- Needed: the rear plate of a carriage on a 40 mm high beam. It closes the wheel frame and holds the drive motor.
- Datum: the beam's axis at the carriage's middle, y up.
- Wheel bolts, M5: x ±62, y 28.75. Lower bolts run in turnable bushes with 9 mm spigots, centred at x ±62.75, y -28.75.
- Motor: 42 mm square, four M3 on a 31 mm square, pilot 22 mm. Its shaft points through the plate to a belt that rises from the beam's top.
- The front plate's upper screws, at x ±38, y 88, are tightened from behind through this plate.
- Two cable clips, M5: one near the upper edge beside the motor, one below the beam.
- Posts pass beneath at the ends of travel, up to y -52; side room is ±105.
- Belt pull up to 63 N; 20 a year.

Everything here is a hole in one plane, so the plate is laser-cut from 6 mm acrylic without tooling.

The motor sits at y 75. Its 42 mm body then starts at y 54, well above the beam's top at 20, and the pulley stands midway between the upper wheels, so the belt wraps it evenly. A 22.5 mm hole centres the pilot, and four 3.4 mm holes take the screws.

The lower edge ends at y -40. That is 12 mm above the posts, so the plate keeps its full 160 mm width and needs no waist. It still leaves 6.6 mm of material under the 9.2 mm bush holes.

Two 11 mm holes at x ±38, y 88 pass a key to the front plate's screws. The clip holes are at x ±66, y 78 and at x 0, y -28. Only one of the upper pair is used; with both, the plate is symmetrical and cannot be fitted the wrong way round.

The model, in build123d:

```python
"""X rear plate."""

from build123d import *

SIDES = (-1, 1)
CLEAR = {3: 3.4, 4: 4.5, 5: 5.5}
CELL = 20
SLOT_MOUTH = 6.2
SLOT_VEE = 0.9
WHEEL_D = 21.5
WHEEL_W = 8
WHEEL_EDGE = 2
WHEEL_SINK = SLOT_VEE + SLOT_MOUTH / 2 - (WHEEL_W / 2 - WHEEL_EDGE)
WHEEL_ROW = CELL + WHEEL_D / 2 - WHEEL_SINK
THROW = 0.75
ECCENTRIC_D = 9
ECCENTRIC_PLAY = 0.2
PLATE_T, PLATE_R = 6, 6
X_WHEEL, X_MOTOR_UP = 62, 75  # wheel bolts from the middle; motor shaft above the beam's axis
X_REAR_HALF, X_REAR_LOW, X_PLATE_TOP = 80, -40, 102
HEAD_SCREW_UP, KEY_HOLE_D = (-70, 88), 11
X_CLIP = (66, 78)
X_LOW_CLIP = (0, -28)
MOTOR_HOLES = 31
PILOT_HOLE = 22.5
UPRIGHT_X = 38


def mirrored(half):
    """A closed outline from its right half."""
    return half + [(-x, y) for x, y in reversed(half)]


MOTOR_PATTERN = [(x * MOTOR_HOLES / 2, y * MOTOR_HOLES / 2) for x in SIDES for y in SIDES]
outline = [(X_REAR_HALF, X_REAR_LOW), (X_REAR_HALF, X_PLATE_TOP)]
top = X_WHEEL
low = X_WHEEL
motor_up = X_MOTOR_UP
holes = [X_CLIP, X_LOW_CLIP]
key_holes = [(UPRIGHT_X, HEAD_SCREW_UP[1])]

with BuildPart() as part:
    with BuildSketch() as flat:
        Polygon(*mirrored(outline), align=None)
        fillet(flat.vertices(), PLATE_R)
        with Locations(*[(side * x, y) for side in SIDES for x, y in [(top, WHEEL_ROW), *holes]]):
            Circle(CLEAR[5] / 2, mode=Mode.SUBTRACT)
        with Locations(*[(side * (low + THROW), -WHEEL_ROW) for side in SIDES]):
            Circle((ECCENTRIC_D + ECCENTRIC_PLAY) / 2, mode=Mode.SUBTRACT)
        for x, y in key_holes:
            with Locations((-x, y), (x, y)):
                Circle(KEY_HOLE_D / 2, mode=Mode.SUBTRACT)
        if motor_up:
            with Locations((0, motor_up)):
                Circle(PILOT_HOLE / 2, mode=Mode.SUBTRACT)
                with Locations(*MOTOR_PATTERN):
                    Circle(CLEAR[3] / 2, mode=Mode.SUBTRACT)
    extrude(amount=PLATE_T)

result = part.part
```
